Behind a monitor's display module sits the frame that carries everything in the head. Datum: the module's centre seen from the front, and its back face; z toward the user, in mm.

- Module: 2 kg, 358.5 wide, up to 0.5 over. M3 holes in its sides at y = ±100, z = 8.5. Its plug is at (0, 65), 36 wide.
- Hinge yoke: bears on your back at z = -5, with M4 screws at (±38, -115.5) and (±38, -2). The tip of a cable clamp's M3 screw comes 2.8 through it towards you at (16, -130.5).
- Speaker tube: hangs below on 2.9 screws at x = ±80 and ±150, y = -169, also at z = -5.
- Rear cover: M3 screws at (±135, 100) and (±135, -60).
- Lamp inverter: on clinch standoffs for 4.2 holes at (-105, -80) and (-105, 40). Its lamp leads cross your upper and lower edges at x = -115, over clip-on guards 30 long.

Expect 30 N backward at the module's top edge. 100,000 a year.

A wide, shallow frame with many fixing points suits sheet metal: 1 mm galvanised steel, pierced, ribbed and bent in a progressive die.

The side flanges stand 359.3 mm apart, 0.4 mm clear of the module on each side. Dimples 0.4 mm high at the four screws bridge that gap. Screws therefore clamp on solid metal without bowing the flanges, and these spring out by 0.25 mm a side for a module that is 0.5 mm over size.

The plate lies 4 mm behind the module. Flat 1 mm sheet would bend between yoke and flanges, so ribs 3.3 mm high run across it above and below, and still clear the module by 0.7 mm. The clamp screw's tip ends in the hollow of a low rib, 0.5 mm short of the metal.

Four tabs, 24 mm wide, reach down to the speaker tube. A 150 x 64 mm window opens onto the module's plug; a second window lightens the plate. Holes of 5.4 and 4.2 mm take clinch nuts, as the sheet is too thin to tap. A notch in the lower edge seats one lead guard.

CAD program (CadQuery, mm):

```python
"""Chassis. z = 0 lies 19.5 in front of the module's back face."""

import cadquery as cq

SIDES = (1, -1)
CLEAR = 3.4
COVER_SCREWS = [(sx * 135, y) for sx in SIDES for y in (100, -60)]
MODULE_W = 358.5
MODULE_HOLE_Y, MODULE_HOLE_Z = 100, -11
MODULE_PLAY, DIMPLE_D, EAR_R = 0.4, 6.5, 6  # the flanges clear a module that is 0.5 over, and bear on it by a dimpled ear at each screw
CHASSIS_T, CHASSIS_Z, CHASSIS_LOW, CHASSIS_TOP, CHASSIS_LIP_Z = 1, -24.5, -146, 115, -6
CHASSIS_WINDOWS = [(150, 64, 68), (160, 44, -59)]  # width, height, y
RIB_W, RIB_H, LOW_RIB_Y = 12, 3.3, -130.5
RIBS = [(0, y, 190) for y in (-99, -19)] + [(s * 89, y, 156) for s in SIDES for y in (LOW_RIB_Y, 15)]  # x, y, length: two beams from the yoke to the flanges
CLINCH = {3: (4.2, 6.3, 1.5), 4: (5.4, 7.9, 2)}  # self-clinching nuts by thread: hole, body, height
INVERTER_X = -105
INVERTER_Y = -20
STANDOFF_D = 4.2
INVERTER_SCREWS = [(INVERTER_X, INVERTER_Y + s * 60) for s in SIDES]
GUARD_X = -115
GUARD_L = 30
GUARD_NOTCH = 3
TUBE_Y = -169
TAB_XS, TAB_W = (80, 150), 24  # chassis tabs that carry the tube
YOKE_SCREWS = [(s * 38, y) for s in SIDES for y in (-115.5, -2)]
CHASSIS_X = MODULE_W / 2 + MODULE_PLAY


def frustum(*rows):
    """A solid through rounded rectangles: width, height, corner radius and z."""
    sections = [
        cq.Sketch().rect(w, h).vertices().fillet(r).moved(cq.Location(cq.Vector(0, 0, z)))
        for w, h, r, z in rows
    ]
    return cq.Workplane("XY").placeSketch(*sections).loft(ruled=True)


def elbow(t, r, y0, y1):
    """A quarter bend about the y axis: sheet that comes along x under it turns up."""
    return (
        cq.Workplane("XY")
        .moveTo(r + t / 2, (y0 + y1) / 2)
        .rect(t, abs(y1 - y0))
        .revolve(90, (0, 0, 0), (0, 1, 0))
    )


def rounded_sheet(w, h, r, places):
    """Rounded rectangles, as thick as the chassis and level with its flat."""
    return (
        cq.Workplane("XY", origin=(0, 0, CHASSIS_Z))
        .pushPoints(places)
        .rect(w, h)
        .extrude(CHASSIS_T)
        .edges("|Z")
        .fillet(r)
    )


def chassis_plate():
    """The flat between the two bends, with the tabs that hang into the tube."""
    tabs = [(side * x, TUBE_Y + 12) for side in SIDES for x in TAB_XS]
    plate = (
        cq.Workplane("XY", origin=(0, 0, CHASSIS_Z))
        .pushPoints([(0, (CHASSIS_LOW + CHASSIS_TOP) / 2)])
        .rect(2 * (CHASSIS_X - CHASSIS_T), CHASSIS_TOP - CHASSIS_LOW)
        .extrude(CHASSIS_T)
        .union(rounded_sheet(TAB_W, 36, 3, tabs))
        .cut(rounded_sheet(GUARD_L + 3, 2 * GUARD_NOTCH, 1, [(GUARD_X, CHASSIS_LOW)]))
        .edges("|Z")
        .filter(lambda e: abs(e.Center().y - CHASSIS_LOW) < 0.01 and abs(e.Center().x) < TAB_XS[1] + TAB_W)
        .fillet(0.5)
    )
    for w, h, y in CHASSIS_WINDOWS:
        plate = plate.cut(rounded_sheet(w, h, 8, [(0, y)]))
    for d, places in (
        (CLINCH[4][0], YOKE_SCREWS),
        (CLINCH[3][0], COVER_SCREWS),
        (CLEAR, [(side * x, TUBE_Y) for side in SIDES for x in TAB_XS]),
        (STANDOFF_D, INVERTER_SCREWS),
    ):
        holes = cq.Workplane("XY", origin=(0, 0, CHASSIS_Z)).pushPoints(places).circle(d / 2).extrude(CHASSIS_T)
        plate = plate.cut(holes)
    return plate


def chassis_flange():
    """In (y, z)."""
    return (
        cq.Workplane("YZ", origin=(CHASSIS_X, 0, 0))
        .moveTo(CHASSIS_LOW, CHASSIS_Z + 2 * CHASSIS_T)
        .rect(CHASSIS_TOP - CHASSIS_LOW, CHASSIS_LIP_Z - CHASSIS_Z - 2 * CHASSIS_T, centered=False)
        .extrude(CHASSIS_T)
        .edges("|X and >Z")
        .fillet(3)
        .pushPoints([(side * MODULE_HOLE_Y, MODULE_HOLE_Z) for side in SIDES])
        .circle(EAR_R)
        .extrude(CHASSIS_T)
    )


def dimple(x, y):
    """A cone that narrows towards the module."""
    return cq.Workplane(
        obj=cq.Solid.makeCone(
            DIMPLE_D / 2 + MODULE_PLAY,
            DIMPLE_D / 2,
            MODULE_PLAY,
            pnt=cq.Vector(x, y, MODULE_HOLE_Z),
            dir=cq.Vector(-1, 0, 0),
        )
    )


t, face = CHASSIS_T, CHASSIS_Z + CHASSIS_T

flange = chassis_flange().union(
    elbow(t, t, CHASSIS_LOW, CHASSIS_TOP).translate((CHASSIS_X - t, 0, face + t))
)
for side in SIDES:
    y = side * MODULE_HOLE_Y
    flange = flange.union(dimple(CHASSIS_X, y)).cut(dimple(CHASSIS_X + t, y))
flange = flange.cut(
    cq.Workplane("YZ", origin=(CHASSIS_X - MODULE_PLAY, 0, 0))
    .pushPoints([(side * MODULE_HOLE_Y, MODULE_HOLE_Z) for side in SIDES])
    .circle(CLEAR / 2)
    .extrude(t + MODULE_PLAY)
)

result = chassis_plate().union(flange).union(flange.mirror("YZ"))
for x, y, length in RIBS:
    rib = frustum(
        (length + 2 * RIB_H, RIB_W + 2 * RIB_H, 1 + RIB_H, 0),
        (length, RIB_W, 1, RIB_H),
    )
    result = result.union(rib.translate((x, y, face))).cut(rib.translate((x, y, CHASSIS_Z)))
```
